A pool-floor robot keeps its battery in a round dry can, between steel ballast plates below and two warm motors above. This part holds the battery and carries the main circuit board. Datum: the can's axis and the ballast's top.

- Can: 53.7 mm inside radius.
- Battery: 68 × 56 × 37.5 mm, on 1.5 mm foam to be squeezed to 1 mm. Leads leave at the −X end, where others rise from below.
- Posts for 2.9 mm screws: (−18, ±38), (18, −38), (13, 38), ending 1 mm below the datum. The loose plates must be held down too.
- Board: underside 47.5 mm up; 2.2 mm screws, reaching 4.9 mm below it, at (−28, ±22), (28, −22), (28, 25).
- Motors: 28 mm either side along Y, lowest point 42 mm up.
- Load: 10 N from battery and ballast when upside down.
- No screw may reach the cells.
- 30,000 a year.

A hood over the battery can hold it, shield it from the motors and lift the board, all with four screws. It is moulded in ABS with 2 mm walls.

The ceiling's inside is 38.5 mm up, exactly battery plus squeezed foam, so the pack can't rattle. The top ends at 40.5 mm, under the motors. The sides spread by 1° toward the open bottom to leave the mould.

A 46 × 86 mm foot, 2.5 mm thick, lies on the ballast. The posts end 1 mm lower, so the screws pull the foot onto the plates and clamp them. The odd screw position lets the cradle go in only one way.

Four pillars, just over 5 mm thick, carry the board. Their holes are blind and stop 1.3 mm above the cells.

One end has an opening 26.5 mm high for the leads. Its sides slope, so the two mould halves form it without a slide.

CAD program (OpenSCAD, mm):

```openscad
// Battery cradle. Z = 0 lies 31.5 mm below the ballast's top, on the can's axis.

$fn = 96;
eps = 0.01;

CLEAR_D = 3.3;
BELLY_Z = 10;
CAN_WALL = 3.5;
CAN_FLOOR_Z = BELLY_Z + CAN_WALL;
BALLAST_T = 3;
BALLAST_PLATES = 6;
BALLAST_TOP_Z = CAN_FLOOR_Z + BALLAST_PLATES * BALLAST_T;
CRADLE_X = 18;
CRADLE_Y = 38;
CRADLE_SCREWS = [[-CRADLE_X, -CRADLE_Y], [-CRADLE_X, CRADLE_Y], [CRADLE_X, -CRADLE_Y], [CRADLE_X - 5, CRADLE_Y]]; // one is offset as a key
PACK_L = 68;
PACK_W = 56;
PACK_H = 37.5;
PAD_T = 1;
PACK_Z = BALLAST_TOP_Z + PAD_T;
CRADLE_T = 2;
CRADLE_TOP_Z = PACK_Z + PACK_H + 2;
BOARD_Z = 79;
BOARD_PILOT_D = 1.75;
BOARD_SCREWS = [[-28, -22], [-28, 22], [28, -22], [28, 25]]; // one is offset as a key

// How far a drafted wall leans over its height.
function lean(height, draft) = height * tan(draft);

// Bosses, pins or holes along Z, d0 across at z0 and d1 at z1.
module rounds(places, z0, z1, d0, d1 = undef) {
    for (p = places)
        translate([p[0], p[1], z0])
            cylinder(h = z1 - z0, d1 = d0, d2 = is_undef(d1) ? d0 : d1);
}

// The room for the pack under the cradle, or with grow its outside.
module cradle_body(grow, low) {
    x = PACK_L / 2 + 0.3 + grow;
    y = PACK_W / 2 + 0.3 + grow;
    top = CRADLE_TOP_Z - CRADLE_T + grow;
    spread = lean(top - low, 1);
    translate([0, 0, low])
        linear_extrude(height = top - low, scale = [x / (x + spread), y / (y + spread)])
            square([2 * (x + spread), 2 * (y + spread)], center = true);
}

// An opening in one end for the leads of the pack and those that rise from below.
module cradle_windows() {
    translate([-PACK_L, 0, 0])
        rotate([90, 0, 90])
            linear_extrude(height = PACK_L / 2 + 3)
                polygon([
                    [-25, BALLAST_TOP_Z - eps],
                    [14, BALLAST_TOP_Z - eps],
                    [14, BALLAST_TOP_Z],
                    [10, CRADLE_TOP_Z - 14],
                    [-21, CRADLE_TOP_Z - 14],
                    [-25, BALLAST_TOP_Z]
                ]);
}

module flange() {
    translate([0, 0, BALLAST_TOP_Z])
        linear_extrude(height = CRADLE_T + 0.5)
            difference() {
                offset(r = 5)
                    square([2 * CRADLE_X, 2 * CRADLE_Y], center = true);
                for (p = CRADLE_SCREWS)
                    translate(p)
                        circle(d = CLEAR_D);
            }
}

// A hood that holds the pack and the ballast down, shields the cells from the motors' heat and carries the board
difference() {
    union() {
        cradle_body(CRADLE_T, BALLAST_TOP_Z);
        flange();
        rounds(BOARD_SCREWS, CRADLE_TOP_Z - eps, BOARD_Z, 5.4, 5.2);
    }
    cradle_body(0, BALLAST_TOP_Z - eps);
    // Blind, so that no screw can reach the cells
    rounds(BOARD_SCREWS, CRADLE_TOP_Z - 0.7, BOARD_Z + eps, BOARD_PILOT_D);
    cradle_windows();
}
```
